We need a lid for the belt case behind the robot's elbow. It also holds two things in place.

The datum is the forearm-roll axis, y and z across it. The case's flat rim is 156 mm high round the axis. It narrows to a flat end with 12 mm corners at y = −168, between z = −24 and 56, where the motor pulley sits. M4 threads lie on a 142 mm circle at ±22.5°, ±67.5° and ±112.5° from +y, and at (−129, 55), (−163.5, 17) and (−129, −31).

A shaft-bearing holder is centred in the housing and has four M4 threads on a 112 mm circle at 45°. The lid keeps it from moving out. A bought clip-in plain bearing, 60 mm outside and made for a 5 mm wall, carries a slowly turning tube on the axis with up to 50 N.

Spatter and dust outside; removed for belt changes. Yearly quantity 400.

The case and the bearing holder meet it in one plane, so a flat plate is enough. The clip-in bearing asks for a 5 mm wall. In aluminium 6061-T6 that makes a lid of about 0.4 kg; steel would weigh nearly three times as much, out on the elbow. It is laser-cut, tumbled and powder-coated.

The outline follows the case's rim, 246 × 156 mm overall, so the edge is covered all round.

A 60 mm hole on the axis takes the plain bearing. Round it, four 4.5 mm holes on the 112 mm circle hold the bearing holder. The housing centres that holder, so belt pull does not pass through the lid.

Nine more 4.5 mm holes fix the lid to the case: six round the large end and three round the motor pulley.

CAD program (build123d, mm):

```python
"""Belt cover."""

import math
from typing import NamedTuple
from build123d import *

CLEAR = {3: 3.4, 4: 4.5, 5: 5.5, 6: 6.6, 8: 9, 10: 11, 12: 13.5, 16: 18}


def ring(circle, count, first=0.0):
    return [(circle / 2 * math.cos(a), circle / 2 * math.sin(a)) for a in (math.radians(first + 360 * k / count) for k in range(count))]


def rounded(corners, inset=0.0):
    """For each corner (u, v, radius) of a polygon, moved in by inset: the start, middle and end of its arc."""
    points = [Vector(c[0], c[1]) for c in corners]
    hand = math.copysign(1, sum(a.cross(b).Z for a, b in zip(points, points[1:] + points[:1])))
    arcs = []
    for k, point in enumerate(points):
        come, go = (point - points[k - 1]).normalized(), (points[(k + 1) % len(points)] - point).normalized()
        turn = math.atan2(come.cross(go).Z, come.dot(go))
        left = Vector(0, 0, 1).cross(come + go).normalized()
        point = point + left * (hand * inset / math.cos(turn / 2))
        radius = max(corners[k][2] - hand * math.copysign(1, turn) * inset, min(corners[k][2], 2)) if corners[k][2] else 0
        reach = radius * math.tan(abs(turn) / 2)
        arcs.append((point - come * reach, point + left * math.copysign(radius / math.cos(turn / 2) - radius, turn), point + go * reach))
    return arcs


def outline(corners, inset=0.0):
    arcs, edges = rounded(corners, inset), []
    for (start, middle, end), following in zip(arcs, arcs[1:] + arcs[:1]):
        if (end - start).length > 1e-6:
            edges.append(Edge.make_three_point_arc(start, middle, end))
        if (following[0] - end).length > 1e-6:
            edges.append(Edge.make_line(end, following[0]))
    return Wire(edges)


def sketch(plane, corners, inset=0.0):
    return plane * Face(outline(corners, inset))


def cut(*features):
    """Takes machined features out of the part that is being built."""
    add([cutter for feature in features for cutter in feature.cutters()], mode=Mode.SUBTRACT)


BELT_CASE = [(78, 78, 76), (-7, 78, 76), (-168, 56, 12), (-168, -24, 12), (-15, -78, 76), (78, -78, 76)]  # y, z about the forearm-roll axis, and corner radius
BELT_CASE_CIRCLE = 142
BELT_COVER_SCREWS = [*(p for p in ring(BELT_CASE_CIRCLE, 8, 22.5) if p[0] > -40), (-129, 55), (-163.5, 17), (-129, -31)]


class Plate(NamedTuple):
    corners: list
    thickness: float
    holes: list = []
    windows: list = []
    tapped: list = []


def clear_holes(points, size):
    return [(u, v, CLEAR[size]) for u, v in points]


TUBE_BEARING_D = 60
HOLDER_SCREWS = ring(112, 4, 45)
BELT_COVER_THICK = 5
BELT_COVER = Plate(BELT_CASE, BELT_COVER_THICK, [*clear_holes(BELT_COVER_SCREWS + HOLDER_SCREWS, 4), (0, 0, TUBE_BEARING_D)])
plate = BELT_COVER

with BuildPart() as part:
    with BuildSketch():
        add(sketch(Plane.XY, plate.corners))
        for window in plate.windows:
            add(sketch(Plane.XY, window), mode=Mode.SUBTRACT)
        for u, v, d in plate.holes:
            with Locations((u, v)):
                Circle(d / 2, mode=Mode.SUBTRACT)
    extrude(amount=plate.thickness, dir=(0, 0, 1))
    cut(*plate.tapped) if plate.tapped else None

result = part.part
```
